A robot's gripper hangs from this upright shaft and turns with it without end; 120 are needed a year. Heights from the forearm's underside: a 20 mm bore bearing sits from 18 to 26 mm, with its inner ring clamped from above by an M20 x 0.75 nut, 4 mm thick; a belt pulley of 17 mm bore with an M4 set screw fills 5.5 to 14.5 mm; the gripper's 15 mm split clamp lies from -15 to -5 mm, and its M4 bolt crosses 8.7 mm from the axis at -10 mm. A slip ring, 12.4 mm across, hangs in from above to 14.6 mm, its 5 mm rotor reaches 8.1 mm and must be driven, and its lead with a plug under 10 mm goes on down; a circuit board lies at 31 mm. The torque is 0.6 N m, 1 N m at peak, and the gripper may never drop or slip round.

Everything here is round and on one axis, so I turn it from 303 stainless, which cuts cleanly and needs no coating. It is 45 mm long and narrows in steps toward its lower end, so pulley and gripper go on from below.

A 23.5 mm collar between 14.5 and 18 mm gives the bearing and the pulley their shoulders. The thread above starts from a 1.3 mm groove just under the ring's top, so the nut clamps the ring and not the thread's run-out.

The lower bore is 10 mm: the plug passes, and a rubber bush there can drive the rotor. From 12 mm up it widens to 13.5 mm and clears the slip ring by 0.55 mm.

A flat takes the pulley's set screw. At the lower end a notch, 4.2 mm high, lets the clamp's bolt lie partly in the shaft. The gripper then can't fall or turn even if the clamp loosens, and 1.65 mm of wall remains.

The part in CadQuery (millimetres):

```python
"""Wrist shaft."""

import cadquery as cq

LEAD_IN = 0.4
SLIP = 0.02
BEARING_PRESS = 0.01
FLAT, FLAT_SIZE = 0.5, (7, 4.5)  # depth of every flat on a shaft; length and width of the milled ones
FORE_BELT_Z = 10
NUT_RELIEF = (1.2, 1.3)
WRIST_RING = (20, 36, 8)
WRIST_RING_Z = 18
WRIST_D = 17
WRIST_COLLAR_D = 23.5
WRIST_TOP = 30
WRIST_DROP = 15
WRIST_GAP = 2
TOOL_D = 15
PINCH_Y = -8.7
PINCH_NOTCH = 4.2
WRIST_BORE = 13.5
WRIST_BORE_Z = 12
WRIST_LEAD_BORE = 10
FRAME_TOP = (32, 10)
FRAME_TOP_Z = -8


def flats(diameter, zs):
    """Seats for set screws, milled on the +x side of a shaft."""
    return (
        cq.Workplane("YZ", origin=(diameter / 2 - FLAT, 0, 0))
        .pushPoints([(0, z) for z in zs])
        .slot2D(*FLAT_SIZE, angle=90)
        .extrude(FLAT)
    )


def turned(profile):
    """Revolves (diameter, z) corners about z."""
    return (
        cq.Workplane("XZ")
        .polyline([(d / 2, z) for d, z in profile])
        .close()
        .revolve(360, (0, 0), (0, 1))
    )


def stepped(steps, lead_in=LEAD_IN):
    """Corners of a shaft from (diameter, from z, to z) steps, with a lead-in at both ends."""
    corners = [p for d, a, b in steps for p in ((d, a), (d, b))]
    (d0, z0), (d1, z1) = corners[0], corners[-1]
    return [(d0 - 2 * lead_in, z0), (d0, z0 + lead_in), *corners[1:-1], (d1, z1 - lead_in), (d1 - 2 * lead_in, z1)]


WRIST_RING_TOP, PINCH_Z = WRIST_RING_Z + WRIST_RING[2], FRAME_TOP_Z - WRIST_GAP
TOOL_SHOULDER_Z, PINCH_FLOOR = PINCH_Z + FRAME_TOP[1] / 2, -PINCH_Y - 2.05
WRIST_GROOVE = (WRIST_RING[0] - NUT_RELIEF[0], WRIST_RING_TOP - NUT_RELIEF[1], WRIST_RING_TOP)
WRIST_SHAFT = stepped([
    (TOOL_D - SLIP, -WRIST_DROP, TOOL_SHOULDER_Z),
    (WRIST_D, TOOL_SHOULDER_Z, FORE_BELT_Z + 4.5),
    (WRIST_COLLAR_D, FORE_BELT_Z + 4.5, WRIST_RING_Z),
    (WRIST_RING[0] + BEARING_PRESS, WRIST_RING_Z, WRIST_GROOVE[1]),
    WRIST_GROOVE,
    (WRIST_RING[0], WRIST_RING_TOP, WRIST_TOP),
])
WRIST_SHAFT_INSIDE = [(WRIST_LEAD_BORE, -WRIST_DROP), (WRIST_LEAD_BORE, WRIST_BORE_Z), (WRIST_BORE, WRIST_BORE_Z), (WRIST_BORE, WRIST_TOP)]


def make_wrist_shaft():
    notch = (
        cq.Workplane("XY")
        .box(TOOL_D, TOOL_D, PINCH_NOTCH, centered=(False, True, True))
        .translate((PINCH_FLOOR, 0, PINCH_Z))
    )
    return (
        turned([*WRIST_SHAFT, *WRIST_SHAFT_INSIDE[::-1]])
        .cut(flats(WRIST_D, [FORE_BELT_Z]))
        .cut(notch)
    )


result = make_wrist_shaft()
```
